Design the outer link of a palletizing robot, 120 a year, running from a driven elbow to a passive wrist pivot 1,275 mm away. Taking the elbow motor's flange as datum, the motor has a Ø114.3 spigot and four M12 on Ø200, and the reducer's case bolts on 230 mm behind it with a Ø270 spigot and 16 M12 on Ø296. The wrist's fork is centred 125 mm behind the datum, leaves 170 mm between its arms and turns on a Ø50 shaft pressed through this link. The wrist and its load weigh 207 kg; the elbow carries 2.7 kN m at rest and 11 kN m at peak, and every kilogram here loads the shoulder too. Cables arrive from a hose on top, and pairs of them leave through Ø28 bushes to the elbow motor and the wrist. Two buffers with M10 studs, at radius 185 and 259 mm behind the datum, meet a ledge on the robot's lower arm and limit the elbow's swing. Users screw small fittings to its side.

Weight counts at this end of the robot, so the link is a hollow A356 casting with a 9 mm wall, heat treated to T6. Sand casting allows the closed arched shape at 120 a year.

The elbow end is a barrel of 160 mm radius that holds the motor on one side and the reducer on the other, with a closed grease room between them. The nose is 160 mm wide, which leaves 5 mm to each arm of the fork.

The long core needs firm rests. It gets them from a window in each flank and the cover's opening on top. The wall is thicker around the windows. The far window's lowest corner has a 50 mm radius, because that flank leads the load to the reducer.

Two lugs on the barrel carry the buffers. At 11 kN m a buffer pushes with 59 kN, 29 mm beyond the barrel's end. That would bend a 40 mm thick lug at about 180 MPa, and sand-cast A356-T6 yields near 165 MPa, so both lugs are 60 mm thick, which brings the stress down to about 80 MPa. The lug toward the wrist needs more, as a plain core would cut it away inside the arm and leave it standing on the 9 mm flank and the barrel's rim. So the core leaves this lug solid for 70 mm inward from the flank and joined to the barrel, which still lets the motor's cables pass. That joint, 85 mm long and about 60 mm thick, bears about 70 MPa in shear, and the alloy yields in shear near 95 MPa. Both lugs are so thick that they need chills in the mould. The front fitting pad is cored out from inside to leave 16 mm behind its face, so it doesn't become a hot spot in the casting.

The model, in build123d:

```python
"""Forearm. The origin is on the elbow's axis, 125 behind the motor's flange; y points from the motor to the reducer, and the wrist lies toward -x."""

import math
from dataclasses import dataclass
from functools import cache
from build123d import *

UP = (Align.CENTER, Align.CENTER, Align.MIN)
DOWN = (Align.CENTER, Align.CENTER, Align.MAX)
PITCH = {3: 0.5, 4: 0.7, 5: 0.8, 6: 1, 8: 1.25, 10: 1.5, 12: 1.75, 16: 2}  # ISO 261 coarse
LEAD_IN = 0.5  # chamfer at the mouth of every seat
DRAFT = 1.2
SLOPE = math.tan(math.radians(DRAFT))


def polar(r, angle, about=(0, 0)):
    return about[0] + r * math.cos(math.radians(angle)), about[1] + r * math.sin(math.radians(angle))


def ring(d, count, start=0):
    return tuple(polar(d / 2, start + 360 * k / count) for k in range(count))


def corners(u, v, about=(0, 0)):
    return tuple((about[0] + a * u, about[1] + b * v) for a, b in ((1, 1), (-1, 1), (-1, -1), (1, -1)))


def side(y, at=(0, 0)):
    """The plane at y that faces -y; its axes are x and z."""
    return Plane((at[0], y, at[1]), x_dir=(1, 0, 0), z_dir=(0, -1, 0))


def flip(plane):
    return Plane(plane.origin, x_dir=plane.x_dir, z_dir=-plane.z_dir)


def far(y, at=(0, 0)):
    """The plane at y that faces +y."""
    return flip(side(y, at))


def outline(plane, points):
    """A closed sketch through points (u, v), or (u, v, radius) where the corner is round."""
    with BuildSketch(plane) as sketch:
        Polygon(*[p[:2] for p in points], align=None)
        for u, v, *radius in points:
            if radius:
                fillet(sketch.vertices().sort_by_distance((u, v, 0))[0], radius[0])
    return sketch.sketch


def spin(points, on=Plane.XY, mode=Mode.ADD):
    """Revolves the half section (r, z) about the normal of a plane."""
    revolve(outline(Plane(on.origin, x_dir=on.x_dir, z_dir=-on.y_dir), points), Axis(on.origin, on.z_dir), mode=mode)


def seat(face, d, depth):
    """A bore into a face, with its lead-in."""
    spin([(0, 0), (d / 2 + LEAD_IN, 0), (d / 2, -LEAD_IN), (d / 2, -depth), (0, -depth)], face, Mode.SUBTRACT)


def rods(face, spots, d, length, align=UP, mode=Mode.ADD):
    with Locations(*[face.location * Pos(*spot) for spot in spots]):
        Cylinder(d / 2, length, align=align, mode=mode)


def block(x0, x1, y0, y1, z0, z1, mode=Mode.ADD):
    with Locations((x0, y0, z0)):
        Box(x1 - x0, y1 - y0, z1 - z0, align=Align.MIN, mode=mode)


@dataclass(frozen=True)
class Holes:
    """A pattern of holes in a face whose normal points out of the metal. With a pitch they are tapped to their depth."""

    face: Plane
    spots: tuple
    d: float
    depth: float
    pitch: float = 0
    through: bool = False
    reamed: bool = False

    @property
    def core(self):
        return round(self.d - self.pitch + 0.001, 1)

    @property
    def drilled(self):
        return self.depth + (0 if self.through else 3 * self.pitch)

    def places(self, lift=0):
        return [self.face.location * Pos(u, v, lift) for u, v in self.spots]

    def threads(self):
        return [{"male": False, "d": self.d, "pitch": self.pitch, "from": list(a.position), "to": list(b.position)} for a, b in zip(self.places(), self.places(-self.depth))]


def tapped(face, spots, d, depth, through=False, pitch=None):
    return Holes(face, tuple(spots), d, depth, pitch or PITCH[d], through)


def plain(face, spots, d, depth, through=True, reamed=False):
    return Holes(face, tuple(spots), d, depth, 0, through, reamed)


def drill(*patterns):
    for holes in patterns:
        past = 2 * holes.through
        rods(holes.face, holes.spots, holes.d, holes.depth + past, DOWN, Mode.SUBTRACT)
        if holes.drilled > holes.depth:
            rods(holes.face, holes.spots, holes.core, holes.drilled, DOWN, Mode.SUBTRACT)


FOREARM = 1275


@dataclass(frozen=True)
class Motor:
    """A flange servo motor. z = 0 is its flange, the shaft points to +z, the sockets lie toward +x."""

    name: str
    kilos: float
    frame: float
    flange: float
    neck: float  # the round part behind the flange ends here
    length: float
    notch: float  # at each corner, for the screws
    cap: tuple  # the encoder's cap: diameter, length
    spigot: float
    circle: float
    screw: tuple
    shaft: tuple  # diameter, length
    key: tuple  # DIN 6885: width, height, length, depth in the hub
    rotor_d: float


@dataclass(frozen=True)
class Reducer:
    """A two-stage cycloidal reducer. z = 0 is the face of its case's flange, the output lies toward +z. Sizes."""

    name: str
    kilos: float
    gap: float  # from the motor's flange to the case's
    body_d: float
    spigot: float
    flange_d: float
    flange: float
    end: float
    circle: float
    screws: tuple  # count, thread, length
    bore: float
    journal: float
    carrier_d: float
    start: float  # of the carrier
    face: float  # the output
    race: float  # width of a main bearing
    disc: float  # thickness of a cycloid disc
    out_circle: float
    out_screws: tuple  # count, thread, length
    web: float  # of the link that they hold
    dowel: int
    module: float
    spur_teeth: int
    spur: tuple  # from, to
    crank_d: float
    end_screw: tuple  # of the input gear


MOTOR_SPIGOT = 5
ELBOW_MOTOR = Motor("AC servo motor 5.5 kW 400 V 14 A, 35 N m, 3000 rpm at most (rated 1500), with 24 V brake 50 N m and absolute encoder", 28, 178, 20, 70, 385, 32, (120, 68), 114.3, 200, (12, 40), (42, 113), (12, 8, 45, 3.3), 100)
ELBOW_REDUCER = Reducer("cycloidal reducer 161:1, 4900 N m, main bearings 11 kN m", 52, 230, 270, 32, 320, 35, 75, 296, (16, 12, 60), 252, 218, 235, -28, 85, 22, 17, 190, (12, 16, 55), 30, 12, 1.5, 72, (-49, -33), 28, (8, 110))


def motor_holes(frame, motor):
    d, length = motor.screw
    return tapped(flip(frame), ring(motor.circle, 4, 45), d, length - motor.flange + 2 * PITCH[d])


def case_holes(frame, reducer):
    count, d, length = reducer.screws
    return tapped(frame.offset(reducer.gap), ring(reducer.circle, count, 180 / count), d, length - reducer.flange + 2 * PITCH[d])


PLUG_D, PLUG_PITCH = 16, 1.5  # grease and drain plugs, DIN 908 M16x1.5


def plug_holes(face, spots, wall):
    return tapped(face, spots, PLUG_D, wall, True, PLUG_PITCH)


TAPER_BEARING = (50, 80, 20)
BUFFER = (36, 20, 10, 16)  # diameter, height, thread and length of its stud


def buffer_hole(face):
    return tapped(face, [(0, 0)], BUFFER[2], BUFFER[3] + 3)


def lug_face(centre, r, y, angle, way, slope=0):
    """The radial face of a lug; it looks toward rising (1) or falling (-1) angles."""
    (x, z), (u, v) = polar(r, angle, centre), polar(1, angle + 90 * way)
    return Plane((x, y, z), x_dir=(-slope * u, 1, -slope * v), z_dir=(u, slope, v))


def drive_seats(frame, motor, reducer):
    seat(flip(frame), motor.spigot, MOTOR_SPIGOT + 2)
    seat(frame.offset(reducer.gap), reducer.body_d, reducer.spigot + 2)


ARM_RING_R = 165
ELBOW_MOTOR_Y = -125
ELBOW_LEDGE, ELBOW_BUFFER_R, ELBOW_BUFFER_Y = (150, 220, 204), 185, 134  # the ledge on the lower arm, whose ends meet the buffers: its ends' angles and its radius; then the buffers' radius and y
FORE_WALL = 9
FORE_ROWS = [(-1280, -72, 72, -22, 24, 66, 66), (-1165, -46, 124, 8, 58, 70, 70), (-1050, -16, 162, 38, 90, 74, 74), (-935, 14, 194, 65, 118, 79, 79),
             (-820, 39, 226, 89, 151, 84, 84), (-705, 56, 251, 107, 179, 89, 89), (-590, 62, 265, 118, 199, 93, 93), (-475, 56, 269, 119, 212, 97, 96),
             (-360, 34, 264, 107, 216, 102, 98), (-245, -16, 246, 62, 210, 108, 99), (-130, -94, 220, -20, 186, 115, 100), (-15, -150, 186, -92, 142, 120, 100), (100, -100, 112, -60, 70, 118, 98)]
BARREL_R, BARREL_NEAR, BARREL_FLOOR, BARREL_INNER = 160, -130, -112, -88
ELBOW_DRIVE = Plane((0, ELBOW_MOTOR_Y, 0), x_dir=(-1, 0, 0), z_dir=(0, 1, 0))  # the elbow motor's flange
BARREL_FAR = ELBOW_MOTOR_Y + ELBOW_REDUCER.gap
NOSE_R, NOSE_HALF, NOSE_HOLLOW = 78, 80, (56, 42)  # the hollow: radius and half length
WINDOW = [(-470, 192, 14), (-310, 196, 400), (-170, 178, 18), (-224, 70, 12), (-320, 107, 400), (-458, 140, 30)]
FAR_WINDOW = [*WINDOW[:3], (*WINDOW[3][:2], 50), *WINDOW[4:]]  # its lowest corner is well rounded, as this flank leads the load to the reducer
WINDOW_BEAD, BEAD_Y = [(-484, 204, 20), (-310, 208, 400), (-150, 190, 30), (-215, 50, 26), (-325, 95, 400), (-470, 130, 36)], 83  # the wall is thicker round each window
OUTLET = [(-1245, 60), (-1251, 122, 5), (-1172, 154, 14), (-1128, 90)]  # the wrist's cables leave the nose here
OUTLET_HALF, OUTLET_FACE = 48, Plane((-1249, 0, 102), x_dir=(0, 1, 0), z_dir=(-1, 0, 0))
COVER_FACE = Plane((-235, 0, 250), x_dir=(math.cos(math.radians(10)), 0, -math.sin(math.radians(10))), z_dir=(math.sin(math.radians(10)), 0, math.cos(math.radians(10))))
COVER, COVER_WINDOW = (340, 116), (300, 66)
FORE_PADS = [((-1119, 32), 77), ((-514, 163), 101)]  # place and height of the pads for the user's fittings
PAD_HOLLOW, PAD_WALL = (32, 72, 6), 16  # the front pad is cored out from inside the arm, up to this wall behind its face
BARREL_BOSSES = ((0, 114), (0, -114))
FORE_LUGS = [(171, 1), (19, -1)]  # they carry the elbow's buffers: the face's angle, and the way that it looks
FORE_LUG_THICK = 60  # a buffer pushes with 59 kN at the elbow's peak torque
FORE_LUG_ROOT, FORE_LUG_FROM = [(-134, 19), (-215, 31, 12), (-206, 90, 12), (-126, 84)], 20  # inside the arm, the lug toward the wrist is solid from this y to the flank, and joined to the barrel
CABLE_WAY, BUSH_D = (-122, 30), 28  # to the elbow motor
NOSE_FACES = side(-NOSE_HALF, (-FOREARM, 0)), far(NOSE_HALF, (-FOREARM, 0))
ELBOW_MOTOR_HOLES, ELBOW_CASE_HOLES = motor_holes(ELBOW_DRIVE, ELBOW_MOTOR), case_holes(ELBOW_DRIVE, ELBOW_REDUCER)
BARREL_PLUGS = plug_holes(side(BARREL_FLOOR - 6), BARREL_BOSSES, BARREL_INNER - BARREL_FLOOR + 6)
COVER_HOLES = tapped(COVER_FACE, corners(156, 46) + ((0, 46), (0, -46)), 6, 12)
PAD_HOLES = [tapped(side(-high, at), [(0, 28), (0, -28)], 8, 8) for at, high in FORE_PADS]
FORE_LUG_HOLES = [buffer_hole(lug_face((0, 0), ELBOW_BUFFER_R, ELBOW_BUFFER_Y, *lug, SLOPE)) for lug in FORE_LUGS]
BARREL_WAY = plain(side(BARREL_FLOOR), [CABLE_WAY], BUSH_D, BARREL_INNER - BARREL_FLOOR)
OUTLET_WAY = plain(OUTLET_FACE.offset(2), [(0, 0)], BUSH_D, 16)


def fore_section(x, bottom, top, low, high, near, away, inset=0):
    """Flat flanks under a crowned back and belly, which meet at the parting with draft."""
    bottom, top, near, away, low, high = bottom + inset * 1.1, top - inset * 1.1, near - inset, away - inset, low + inset / 3, high - inset / 3
    with BuildSketch(Plane.YZ.offset(x)) as sketch:
        with BuildLine():
            for y in (-near, away):
                Line((y, low), (y, high))
                for z, crown in ((high, top), (low, bottom)):
                    Bezier((y, z), (0.8 * y, z + 0.55 * (crown - z)), (0.5 * y, z + 0.96 * (crown - z)), (0, crown))
        make_face()
    return sketch.sketch


@cache
def forearm_skin():
    with BuildPart() as arm:
        loft([fore_section(*row) for row in FORE_ROWS])
        spin([(0, BARREL_NEAR), (BARREL_R - 1, BARREL_NEAR, 5), (BARREL_R + 2.5, 0), (BARREL_R, BARREL_FAR), (0, BARREL_FAR)], far(0))
        spin([(0, BARREL_NEAR), (BARREL_R - 11, BARREL_NEAR), (BARREL_R - 16, BARREL_FLOOR, 3), (0, BARREL_FLOOR)], far(0), Mode.SUBTRACT)
        with BuildSketch(side(BARREL_FLOOR)):
            RectangleRounded(ELBOW_MOTOR.frame + 8, ELBOW_MOTOR.frame + 8, 22)
        extrude(amount=BARREL_FLOOR - ELBOW_MOTOR_Y, taper=5)
        rods(BARREL_PLUGS.face, BARREL_BOSSES, 32, 8, DOWN)
        spin([(0, -NOSE_HALF), (NOSE_R - 2, -NOSE_HALF), (NOSE_R, 0), (NOSE_R - 2, NOSE_HALF), (0, NOSE_HALF)], far(0, (-FOREARM, 0)))
        extrude(outline(Plane.XZ, OUTLET), amount=OUTLET_HALF, both=True, taper=DRAFT)
        for angle, way in FORE_LUGS:
            face, tip = way * SLOPE * ELBOW_BUFFER_Y, ELBOW_LEDGE[2] + 3
            lug = [(BARREL_R - 20, face), (tip, face, 5), (tip, face - way * FORE_LUG_THICK, 12), (BARREL_R - 20, face - way * (FORE_LUG_THICK + 6))]
            extrude(outline(side(0).rotated((0, -angle, 0)), lug), amount=-ELBOW_BUFFER_Y - BUFFER[0] / 2, taper=DRAFT)
        rods(far(BARREL_FAR), [(0, 0)], 2 * ARM_RING_R, 60, mode=Mode.SUBTRACT)
        with BuildSketch(COVER_FACE):
            RectangleRounded(*COVER, 14)
        extrude(amount=-42)
        for at, high in FORE_PADS:
            with BuildSketch(side(-45, at)):
                RectangleRounded(54, 94, 10)
            extrude(amount=high - 45, taper=2)
    return arm.part


@cache
def forearm_room():
    with BuildPart() as room:
        loft([fore_section(*row, inset=FORE_WALL) for row in FORE_ROWS[:-1]])
        rods(far(-150), [(0, 0)], 2 * BARREL_R - 4, 300, mode=Mode.SUBTRACT)
        block(-60, 50, -150, 150, -200, 300, Mode.SUBTRACT)
        rods(far(-150), [(-FOREARM, 0)], 2 * NOSE_R - 16, 300, mode=Mode.SUBTRACT)
        extrude(outline(side(BARREL_FAR), FORE_LUG_ROOT), amount=BARREL_FAR - FORE_LUG_FROM, taper=DRAFT, mode=Mode.SUBTRACT)
        block(-180, -108, BARREL_INNER + 2, 4, CABLE_WAY[1] - 18, CABLE_WAY[1] + 34)
        with BuildSketch(side(6)):
            Circle(147)
            Rectangle(2 * 103, 2 * BARREL_R, mode=Mode.SUBTRACT)
            split(bisect_by=Plane.YZ, keep=Keep.BOTTOM)
        extrude(amount=6 - BARREL_INNER)
        extrude(outline(Plane.XZ, [(-1236, 82), (-1239, 118, 3), (-1176, 141, 6), (-1150, 95), (-1190, 60)]), amount=OUTLET_HALF - 18, both=True)
        at, high = FORE_PADS[0]
        with BuildSketch(side(PAD_WALL - high, at)):
            RectangleRounded(*PAD_HOLLOW)
        extrude(amount=-25, taper=-2)
        for way in (1, -1):
            extrude(outline(side(way * BEAD_Y), WINDOW_BEAD), amount=-way * 50, mode=Mode.SUBTRACT)
        for way, window in ((1, WINDOW), (-1, FAR_WINDOW)):
            extrude(outline(Plane.XZ, window), amount=way * 135)
        with BuildSketch(COVER_FACE.offset(5)):
            RectangleRounded(*COVER_WINDOW, 16)
        extrude(amount=-50)
    return room.part


@cache
def elbow_room():
    """The grease room round the elbow's input gear; a flat leaves a way for the motor's cables."""
    with BuildPart() as room:
        spin([(0, BARREL_NEAR - 5), (53, BARREL_NEAR - 5), (53, BARREL_INNER), (144, BARREL_INNER, 10), (144, 60, 10), (131, 66), (131, BARREL_FAR + 5), (0, BARREL_FAR + 5)], far(0))
        block(-160, -92, BARREL_INNER - 1, 18, -150, 150, Mode.SUBTRACT)
    return room.part


@cache
def nose_room():
    r, half = NOSE_HOLLOW
    with BuildPart() as room:
        bore = TAPER_BEARING[0] / 2
        spin([(0, -half - 6), (bore - 2, -half - 6), (bore + 2, -half), (r, -half, 15), (r, half, 15), (bore + 2, half), (bore - 2, half + 6), (0, half + 6)], far(0, (-FOREARM, 0)))
    return room.part


with BuildPart() as arm:
    add(forearm_skin())
    for room in (forearm_room(), elbow_room(), nose_room()):
        add(room, mode=Mode.SUBTRACT)
    drive_seats(ELBOW_DRIVE, ELBOW_MOTOR, ELBOW_REDUCER)
    for face in NOSE_FACES:
        seat(face, TAPER_BEARING[0], NOSE_HALF)
    drill(ELBOW_MOTOR_HOLES, ELBOW_CASE_HOLES, BARREL_PLUGS, COVER_HOLES, *PAD_HOLES, *FORE_LUG_HOLES, BARREL_WAY, OUTLET_WAY)

result = arm.part
```
